- One of six plates, stacked 3.8 mm apart, that split and cool the arc in a breaker pole.
- A board needs eighteen, which makes 36,000 a year.
- Datum: the centre of the closed contacts, with "forward" away from the arm's pivot.
- A copper contact arm 6 mm thick swings up through the stack. Its end reaches 4 mm forward.
- Along the chamber there is room from 5.5 mm behind the datum to 14 mm forward.
- Two insulating cheeks, 1 mm thick and 21 mm apart inside, carry the plates. Their slots are cut to suit. Outside the cheeks the chamber is 24 mm wide.
- At least 2 mm of air between plates.
- Duty: 230 V, with faults up to 25 kA. The arc must be drawn in, away from the contacts.

The plates have to attract the arc, so they are magnetic: 1.5 mm mild steel, zinc plated. At 3.8 mm pitch that leaves 2.3 mm of air.

Each plate is 21 mm wide and 18 mm long, with a notch open toward the arm's pivot. The notch is 9 mm wide, so the arm passes with 1.5 mm on each side. Ahead of the arm's end it narrows to 2 mm, and the steel round it pulls the arc forward into that throat. Forward of the throat 4.5 mm of plate stays whole.

A tab on each side, 10 mm long and 1 mm deep, fills the cheek's thickness and ends flush with its outer face. Pressed into slots a little shorter than itself, it holds the stack together without rivets.

One flat shape at 36,000 a year suits a blanking die.

The model, in build123d:

```python
"""Arc grid. The origin is the middle of its underside, 4 mm forward of the closed contacts' centre; +Y is forward."""

from math import acos, sin, tan
from build123d import *

GRID_L = 18
GRID_W = 21
GRID_T = 1.5
GRID_TAB = 10
CHEEK_T = 1


def outline(points, plane=Plane.XY):
    """A sketch inside these corners; a third number is a corner's radius."""
    if sum(a[0] * b[1] - a[1] * b[0] for a, b in zip(points, points[1:] + points[:1])) < 0:
        points = points[::-1]
    corners, edges, ends = [Vector(*p[:2]) for p in points], [], []
    for k, (p, given) in enumerate(zip(corners, points)):
        if len(given) < 3:
            ends.append((p, p))
            continue
        u, v = (corners[k - 1] - p).normalized(), (corners[(k + 1) % len(corners)] - p).normalized()
        r, half = given[2], acos(u.dot(v)) / 2
        ends.append((p + u * (r / tan(half)), p + v * (r / tan(half))))
        edges.append(Edge.make_three_point_arc(ends[-1][0], p + (u + v).normalized() * (r / sin(half) - r), ends[-1][1]))
    edges += [Edge.make_line(a[1], b[0]) for a, b in zip(ends, ends[1:] + ends[:1]) if (a[1] - b[0]).length > 1e-6]
    face = Face(Wire(edges))
    return plane * (face if face.normal_at().Z > 0 else -face)


def both_sides(half):
    """A path or outline from its right half."""
    return [(-p[0], *p[1:]) for p in half[::-1]] + list(half)


half, end = GRID_W / 2, GRID_L / 2
with BuildPart() as grid:
    extrude(outline(both_sides([(1, 4.5, 0.8), (4.5, 0.5, 1), (4.5, -end, 1), (half, -end, 1), (half, -GRID_TAB / 2), (half + CHEEK_T, -GRID_TAB / 2),
                                (half + CHEEK_T, GRID_TAB / 2), (half, GRID_TAB / 2), (half, end, 1)])), GRID_T)

result = grid.part
```
